Shoulder and elbow of a welding robot lie on parallel axes 580 mm apart, and this link joins them. Both reducer outputs seat it on one plane, the end faces of their pilots, 5 mm proud of the fixed cases. The shoulder's has a 110 mm pilot, and on an 82 mm circle six M10 screws, at 0 and ±41° from the link's line and opposite, and two 10 mm dowels square to it. The elbow's has a 100 mm pilot, six evenly spaced M10 on a 74 mm circle and an 8 mm pin. Fixed stop arcs sweep round the axes at radii of 69 to 88.5 mm and 62 to 76.5 mm, and reach 7 mm past the plane. At their ends they strike crush blocks, 20 × 30 and 14 × 20 mm and 10 mm high, which this link must back against 47 and 27 kN. Under the shoulder lies the robot's round waist, centred 67 mm behind the plane: 170 mm across from 115 mm below the axis, and 238 mm from 168 mm below. The link must clear it while the stop gives, to 138.5° forward of upright. A 34 mm conduit runs inside, laid from the front. Drive torque peaks at 1,029 N m. Weight counts. Volume: 60 a year.

Weight here loads the shoulder, so the link is aluminium. At 60 a year I mill it from 6061 billet; a casting would need a pattern and the same machined seats.

It is a beam 100 mm wide and 47 mm deep between two round hubs. The hubs stand 11 mm behind the beam and take the pilots 3 mm deep, which keeps them 2 mm off the cases and lets the stop arcs pass with 1 mm to spare. A channel of 56 × 36 mm, open to the front, takes the conduit and leaves 22 mm side walls and an 11 mm floor. The walls lie where bending is greatest: 1,029 N m gives about 17 MPa.

The screws' seats are sunk until 18 mm of metal remains above the pilots, with room for 25 mm washers that spread the load on the aluminium. Each hub's back has a lug whose flanks stand square behind the crush blocks: 47 kN on 20 × 10 mm is 235 MPa, close to yield.

CAD program (build123d, mm):

```python
"""Upper arm. The origin lies on the shoulder's axis, 67 mm behind the plane on which the outputs seat the link; z runs to the elbow, and -y to the front."""

from types import SimpleNamespace as Sizes
from build123d import *

UPPER_ARM = 580
SHOULDER_RANGE = (-70, 130)
ELBOW_RANGE = (-80, 83)
PITCH = {3: 0.5, 4: 0.7, 5: 0.8, 6: 1, 8: 1.25, 10: 1.5, 12: 1.75, 16: 2, 20: 2.5}
CLEARANCE = {3: 3.4, 4: 4.5, 5: 5.5, 6: 6.6, 8: 9, 10: 11, 12: 13.5, 16: 17.5, 20: 22}
PILOT_PLAY = 0.04
SLIP = 0.03
LEAD_IN = 0.5
MARK, MARK_DEPTH, MARK_LONG = 3, 2, 5  # at an axis's zero, a 3 mm key lies in the notches of both its links
COLUMN_BORE, COLUMN_REGISTER = (197, 178), (184, 36)  # of the robot's pedestal, which this part doesn't touch
SERVO_130 = Sizes(side=130, corner=165, flange=13, pilot=(110, 6), circle=145, bolt=8, shaft=22, shoulder=8, tip=45, key=0, stator=78, brake=36, encoder=44, sockets=(58, 15), plugs=(23, 17))
SERVO_80 = Sizes(side=80, corner=104, flange=8, pilot=(70, 3), circle=90, bolt=5, shaft=19, shoulder=5, tip=40, key=0, stator=80, brake=36, encoder=30, sockets=(40, 12), plugs=(17, 12))
BEARING_AT = 32
CASE_LIP = 4
FLANGE_PILOT = 3
LARGE = Sizes(d=170, circle=156, bolt=6, bolt_length=65, bearing=(100, 140, 16), seal=(110, 130, 8), bore=128, floor=26, servo=SERVO_130, servo_bolt=25,
              crank=(35, 55, 10), input_seal=(35, 47, 7), out_circle=82, out_angles=(49, 90, 131, 229, 270, 311), outlet=135, o_rings=(132, 142), mark=15,
              beam=90, sweep=[90 - angle for angle in reversed(SHOULDER_RANGE)], stop_pin=10, stop_circle=154, stop_pins=(200, 280), crush=(20, 30), out_pin=(10, 15), dowel=(8, 70), dowel_angle=255)
SMALL = Sizes(d=146, circle=134, bolt=5, bolt_length=60, bearing=(90, 115, 13), seal=(100, 120, 8), bore=106, floor=22, servo=SERVO_80, servo_bolt=16,
              crank=(30, 47, 9), input_seal=(30, 42, 7), out_circle=74, out_angles=(30, 90, 150, 210, 270, 330), outlet=225, o_rings=(110, 118), mark=-15,
              beam=-90, sweep=[angle - 90 for angle in ELBOW_RANGE], stop_pin=6, stop_circle=134, stop_pins=(45, 135), crush=(14, 20), out_pin=(8, 10), dowel=(6, 60), dowel_angle=75)
for joint in (LARGE, SMALL):
    joint.bearing_top = BEARING_AT + joint.bearing[2]
    joint.case_top = joint.bearing_top + CASE_LIP + joint.seal[2]
    joint.link = joint.case_top + 2
    joint.top = joint.link + FLANGE_PILOT
    joint.cam = joint.crank[0] + 20
    joint.seal_at = -joint.crank[2] - 1
ARM_DOWEL = 50
DOWEL_FLOAT = 1
DOWEL_VENT = 9
GREASE_LEVEL, GREASE_RISER = -9, 4  # of the grease ways in the parts that carry the reducers' cases; this link has none
WAIST_WAY, SHOULDER_WAY, ELBOW_WAY = Sizes(turn=-15, aside=0, riser=52), Sizes(turn=0, aside=-20, riser=52), Sizes(turn=0, aside=-17, riser=40)
STOP_HALF = 32
LUG_ROOT = 3.5
CRUSH_THREAD = 7
STOP_GAP = 1
TURRET_W, TURRET_TOP, TURRET_SHOULDER, TURRET_FRONT, TURRET_BACK = 190, 97, 35, -47, 45
ARM_W, SHOULDER_HUB, ELBOW_HUB = 100, 136, 122
LARGE.hub, SMALL.hub = SHOULDER_HUB, ELBOW_HUB
HUB_BACK, HUB_FACE, BEAM_BACK, BEAM_FACE = -64, -103, -75, -122
BEAM_ENDS, HUB_DISH = (55, 518), 112
CHANNEL_W, CHANNEL_ENDS, CHANNEL_DEPTH = 56, (62, 506), 36
HUB_SINK, HUB_SCOOP = 18, 26
ARM_REBATE, ARM_REBATE_ENDS, ARM_REBATE_RADIUS = (9, 12), (100, 215), 10  # wide and deep, in the beam's back: it clears the waist while the stop gives
COVER_ROWS = (90, 280, 480)
COVER_BOLTS = 78
COVER_SLOT = 41
SADDLE_ROWS = (208, 362)
SADDLE_BOLTS = 46
ARM_EARTH = (19, 265)
HUB_HOLES, HUB_RIM_HOLES = 48, 108
PLATE_FLATS, PLATE_FACE, PLATE_NECK = 156, -48, 11
DOWN = (Align.CENTER, Align.CENTER, Align.MAX)
FLIP = Rot(180, 0, 0)
TO_X = Rot(0, 90, 0)
TO_FRONT = Rot(90, 0, 0)


def spaced(count, first=0):
    return [first + 360 * k / count for k in range(count)]


def ring(circle, angles, z=0, turn=Location()):
    """Places on a bolt circle. The z axis of every place points out of the metal."""
    return [Rot(0, 0, a) * Pos(circle / 2, 0, z) * turn for a in angles]


def on(frame, places):
    return [frame * place for place in places]


def holes(places, d, depth):
    with Locations(*places):
        Cylinder(d / 2, depth, align=DOWN, mode=Mode.SUBTRACT)


def tapped(places, m, depth):
    """Blind threads, with the tap drill two pitches deeper."""
    holes(places, m, depth)
    holes(places, m - PITCH[m], depth + 2 * PITCH[m])


def seats(places, d, depth):
    """Bores that take a pilot or a dowel, with their lead-in."""
    holes(places, d, depth)
    with Locations(*places):
        Cone(d / 2, d / 2 + LEAD_IN, LEAD_IN, align=DOWN, mode=Mode.SUBTRACT)


def block(x, y, z, mode=Mode.ADD):
    with Locations((x[0], y[0], z[0])):
        Box(x[1] - x[0], y[1] - y[0], z[1] - z[0], align=Align.MIN, mode=mode)


def polygon(points):
    with BuildLine() as line:
        Polyline(*points, close=True)
    face = Face(line.wire())
    return face if face.normal_at().Z > 0 else -face


def across(y):
    """The XZ plane at y; what is extruded from it grows toward -y."""
    return Plane.XZ.offset(-y)


def zero_mark(mark):
    with BuildSketch(Plane(mark.place)) as slot:
        SlotCenterPoint((mark.long / 2, 0), (0, 0), MARK)
    extrude(slot.sketch, amount=-mark.deep, mode=Mode.SUBTRACT)


def rim_mark(face, d, angle, deep=MARK_LONG):
    """A notch in a rim, from the face beside it."""
    return Sizes(place=face * Rot(0, 0, angle) * Pos(d / 2 - MARK_DEPTH + MARK / 2, 0), long=MARK, deep=deep)


SHOULDER_SEAT = Pos(0, HUB_BACK + LARGE.link, 0) * TO_FRONT
ELBOW_SEAT = Pos(0, HUB_BACK + SMALL.link, 0) * TO_FRONT
SHOULDER_OUT, ELBOW_OUT = SHOULDER_SEAT, Pos(0, 0, UPPER_ARM) * ELBOW_SEAT  # the reducers' outputs in the upper arm
COVER_SCREWS = [Pos(x * COVER_BOLTS / 2, BEAM_FACE, row) * TO_FRONT for row in COVER_ROWS for x in (-1, 1)]
CHANNEL_FLOOR = BEAM_FACE + CHANNEL_DEPTH
SADDLES = [Pos(0, CHANNEL_FLOOR, row) * TO_FRONT for row in SADDLE_ROWS]
SADDLE_SCREWS = [Pos(x * SADDLE_BOLTS / 2, 0) for x in (-1, 1)]
ARM_EARTH_SEAT = Pos(ARM_EARTH[0], CHANNEL_FLOOR, ARM_EARTH[1]) * TO_FRONT


def output_screws(joint, z):
    return ring(joint.out_circle, joint.out_angles, z)


def output_dowels(joint, z):
    """Two seats. At waist and shoulder both take a round dowel, which keys the joint; at the elbow one takes a diamond pin."""
    return ring(joint.out_circle, spaced(2), z)


def slot_end(dowel_long):
    return LARGE.bearing_top - LARGE.out_pin[1] + dowel_long + DOWEL_FLOAT / 2


def dowel_slots(dowel_long, frame=Location()):
    """The spigot centres a large output, so its dowels lie in short radial slots and bear only across them."""
    with BuildSketch() as slots:
        with PolarLocations(LARGE.out_circle / 2, 2):
            SlotCenterToCenter(DOWEL_FLOAT, LARGE.out_pin[0] + SLIP)
    extrude(frame * Pos(0, 0, LARGE.bearing_top) * slots.sketch, amount=slot_end(dowel_long) - LARGE.bearing_top, mode=Mode.SUBTRACT)


def stop_faces(joint):
    """Frames on the joint's axis: x runs out along a crush block's face, and the sign tells to which side of y it looks."""
    return [(Rot(0, 0, joint.beam + side * STOP_HALF), side) for side in (-1, 1)]


def crush_seats(joint):
    return [face * Pos(joint.hub / 2 + STOP_GAP + joint.crush[0] / 2, -side * joint.crush[1] / 2, joint.link + HUB_BACK - BEAM_BACK) * FLIP for face, side in stop_faces(joint)]


for route, seat, outside in ((WAIST_WAY, Location(), COLUMN_REGISTER[0] / 2), (SHOULDER_WAY, SHOULDER_SEAT, TURRET_W / 2), (ELBOW_WAY, ELBOW_SEAT, PLATE_FLATS / 2)):
    route.line = seat * Rot(0, 0, route.turn) * Pos(0, route.aside)
    route.mouth, route.long = route.line * Pos(outside, 0, GREASE_LEVEL) * TO_X, outside - route.riser + GREASE_RISER
ARM_MARKS = [rim_mark(frame * Pos(0, 0, joint.link) * FLIP, d, -joint.mark) for frame, joint, d in ((SHOULDER_OUT, LARGE, SHOULDER_HUB), (ELBOW_OUT, SMALL, ELBOW_HUB))]


def arm_outline():
    with BuildSketch() as sketch:
        Circle(SHOULDER_HUB / 2)
        with Locations((0, UPPER_ARM)):
            Circle(ELBOW_HUB / 2)
        Rectangle(ARM_W, UPPER_ARM, align=(Align.CENTER, Align.MIN))
        fillet([v for v in sketch.vertices() if abs(abs(v.X) - ARM_W / 2) < 0.01], 40)
    return sketch.sketch


def hub_boss(joint):
    """The back of a hub, with the lug whose flanks bear the crush blocks."""
    radius = joint.hub / 2
    flanks = [(face * Pos(x, -side * joint.crush[1])).position for face, side in stop_faces(joint) for x in (radius - 10, radius + STOP_GAP + joint.crush[0])[::-side]]
    with BuildSketch() as boss:
        Circle(radius)
        add(polygon([(p.X, p.Y) for p in flanks]))
        fillet([v for v in boss.vertices() if abs(Vector(v).length - radius) < 0.01 and abs(v.Y) > 1], LUG_ROOT)
    return boss.sketch


rise, (low, high) = HUB_FACE - BEAM_FACE, BEAM_ENDS
seat_y = HUB_FACE + HUB_SINK
with BuildPart() as arm:
    extrude(across(BEAM_BACK) * arm_outline(), amount=BEAM_BACK - BEAM_FACE)
    for edge, way in ((low, -1), (high, 1)):
        ramp = [(BEAM_FACE, edge), (HUB_FACE, edge + way * rise), (HUB_FACE, edge + way * 140), (BEAM_FACE, edge + way * 140)]
        extrude(Plane.YZ * polygon(ramp), amount=ARM_W, both=True, mode=Mode.SUBTRACT)
    for joint, frame in ((LARGE, SHOULDER_OUT), (SMALL, ELBOW_OUT)):
        extrude(frame * Pos(0, 0, joint.link) * hub_boss(joint), amount=HUB_BACK - BEAM_BACK)
    holes([Pos(0, BEAM_FACE, 0) * TO_FRONT], HUB_DISH, rise)
    with BuildSketch(across(BEAM_FACE)):
        with Locations((0, sum(CHANNEL_ENDS) / 2)):
            RectangleRounded(CHANNEL_W, CHANNEL_ENDS[1] - CHANNEL_ENDS[0], 15)
    extrude(amount=-CHANNEL_DEPTH, mode=Mode.SUBTRACT)
    block((-COVER_SLOT / 2, COVER_SLOT / 2), (BEAM_FACE, HUB_FACE), (0, UPPER_ARM), Mode.SUBTRACT)  # the conduit's ways in and out
    with BuildSketch(across(seat_y)):  # one kidney for each three shoulder screws
        for first in LARGE.out_angles[::3]:
            SlotArc(CenterArc((0, 0), LARGE.out_circle / 2, first, LARGE.out_angles[2] - LARGE.out_angles[0], mode=Mode.PRIVATE), HUB_SCOOP)
    extrude(amount=HUB_SINK, mode=Mode.SUBTRACT)
    for joint, frame in ((LARGE, SHOULDER_OUT), (SMALL, ELBOW_OUT)):
        face = joint.link + HUB_BACK - HUB_FACE
        seats([frame * Pos(0, 0, joint.link) * FLIP], joint.seal[0] + PILOT_PLAY, FLANGE_PILOT)
        holes(on(frame, output_screws(joint, face)), CLEARANCE[10], face)
        holes(on(frame, output_dowels(joint, face)), DOWEL_VENT if joint is LARGE else joint.out_pin[0] + SLIP, face)
        tapped(on(frame, crush_seats(joint)), 3, CRUSH_THREAD)
    dowel_slots(ARM_DOWEL, SHOULDER_OUT)
    with BuildSketch(across(BEAM_BACK)):
        with Locations((ARM_W / 2 - ARM_REBATE[0] + ARM_REBATE_RADIUS, sum(ARM_REBATE_ENDS) / 2)):
            SlotCenterToCenter(ARM_REBATE_ENDS[1] - ARM_REBATE_ENDS[0], 2 * ARM_REBATE_RADIUS, rotation=90)
    extrude(amount=ARM_REBATE[1], mode=Mode.SUBTRACT)
    face = SMALL.link + HUB_BACK - HUB_FACE
    holes(on(ELBOW_OUT, output_screws(SMALL, face + rise)), HUB_SCOOP, rise + HUB_SINK)
    tapped(on(ELBOW_OUT, [Pos(0, 0, face), *ring(HUB_HOLES, spaced(6), face), *ring(HUB_RIM_HOLES, (0, 90, 180), face)]), 5, 8)
    tapped(on(SHOULDER_OUT, ring(SHOULDER_HUB - 12, (0, 180), LARGE.link + HUB_BACK - HUB_FACE)), 5, 8)
    tapped(COVER_SCREWS, 5, 11)
    holes([saddle * screw for saddle in SADDLES for screw in SADDLE_SCREWS], 4, BEAM_BACK - CHANNEL_FLOOR)
    holes([ARM_EARTH_SEAT], 5, BEAM_BACK - CHANNEL_FLOOR)
    for mark in ARM_MARKS:
        zero_mark(mark)

result = arm.part
```
